Each coil of a dry-type transformer needs a base to be wound on, which then insulates it from the earthed core leg.

- The leg is 88 mm wide and 127 mm deep, with square corners. The finished coil is lowered over it.
- Wedges driven at front and rear centre the coil and need a nominal 5 mm each. At the sides, 1 mm is enough.
- The coil stands between yokes 256 mm apart, with a 1 mm insulator at each end.
- Outside it comes film-covered aluminium strip, 2.7 mm thick, wound flat under tension on a mandrel.
- It must stand a 10 kV impulse to the core and suit a 220 °C insulation system, varnished and baked.
- Every millimetre of wall widens the core window.
- Two per transformer, 2,000 a year.

Since the coil is wound on a mandrel anyway, the tube can be made there first: aramid paper, wound to thickness and varnished with the coil. It needs no mould and suits the temperature.

The bore follows from the leg: 88 + 2 = 90 mm wide and 127 + 10 = 137 mm deep. The height is 254 mm, filling the space between the end insulators.

The wall is 1.5 mm. A 10 kV impulse across it is 6.7 kV/mm, which sound aramid paper withstands, and a thicker wall would cost window width.

The inside corners have a 5 mm radius, equal to the wedge gap. The curve therefore begins level with the leg's front and rear faces, and the leg's square corners clear it. Outside, the radius is 6.5 mm, so the strip is not folded over a sharp edge that could split its film.

The part in CadQuery (millimetres):

```python
"""Winding tube."""

import cadquery as cq

LEG = 88
STACK = 127
WINDOW_H = 256
INSULATOR_T = 1
WEDGE_GAP = 5
TUBE_PLAY = 2
PAPER = 1.5
COIL_H = WINDOW_H - 2 * INSULATOR_T


def grown(outline, build):
    width, depth, radius = outline
    return width + 2 * build, depth + 2 * build, radius + build


def rounded_block(width, depth, radius, height):
    return cq.Workplane("XY").box(width, depth, height).edges("|Z").fillet(radius)


TUBE_BORE = (LEG + TUBE_PLAY, STACK + 2 * WEDGE_GAP, WEDGE_GAP)  # width, depth, corner radius
bore = TUBE_BORE
build = PAPER
height = COIL_H

# The tube alone, about the middle of its leg; its layers of paper are drawn as one solid
layer = rounded_block(*grown(bore, build), height).cut(rounded_block(*bore, height))

result = layer
```
